- Braces the foot of an upright leg on a tracked carrier against sideways bending. One stands on each side of the leg.
- Datum: the leg's axis at the top face of its foot plate; x across the machine, y along it.
- Leg: 40 mm square steel tube, 2 mm wall, faces at x = ±20.
- Foot plate: steel, 6 mm thick, reaching x = ±76.
- Four M8 screws hold the plate at x = ±62, y = -15 and 34. Their heads are 14 mm across and need a hex key from above.
- Bending at the foot: about 110 Nm across the machine, either way, estimated for a pivot turn on concrete.
- Mud collects here.
- Quantity: 240 a year.

The 110 Nm would otherwise enter the foot plate over the 40 mm width of the leg, as edge forces of 110 / 0.04 = 2.75 kN. A gusset reaching 32 mm on each side widens the foot to 104 mm, and the force at its ends falls to about 1.1 kN.

The reach stops at x = 52, about 9 mm from the nearest screw head, so the key has free access. The gusset climbs 28 mm up the leg.

It is a flat triangle, laser cut from 4 mm S235 and welded to leg and plate. Both thin tips are cut back to 2 mm lands, because a sharp point would burn away in welding. It is coated together with the leg frame.

The model, in build123d:

```python
"""Foot gusset, drawn flat. The origin is the corner where the leg's face meets the foot plate, 20 mm from the leg's axis.

x runs out from the leg, y up it, and z through the thickness, whose middle stands in line with the leg's axis.
"""

from functools import cache
from build123d import *

GUSSET_T = 4
FOOT_GUSSET = (32, 28)


def outline(corners, plane=Plane.XY):
    """A closed sketch through corners (x, y) or (x, y, radius)."""
    with BuildSketch(plane) as shape:
        Polygon(*[c[:2] for c in corners], align=None)
        for x, y, r in (c for c in corners if len(c) == 3):
            fillet(shape.vertices().sort_by_distance((x, y, 0))[0], r)
    return shape.sketch


def plate(sketch, thickness):
    with BuildPart() as part:
        extrude(sketch, thickness, dir=(0, 0, 1))
    return part.part


def gusset(reach, height, land=2):
    return plate(outline([(0, 0), (reach, 0), (reach, land), (land, height), (0, height)]), GUSSET_T)


@cache
def make_foot_gusset():
    return gusset(*FOOT_GUSSET)


result = make_foot_gusset()
```
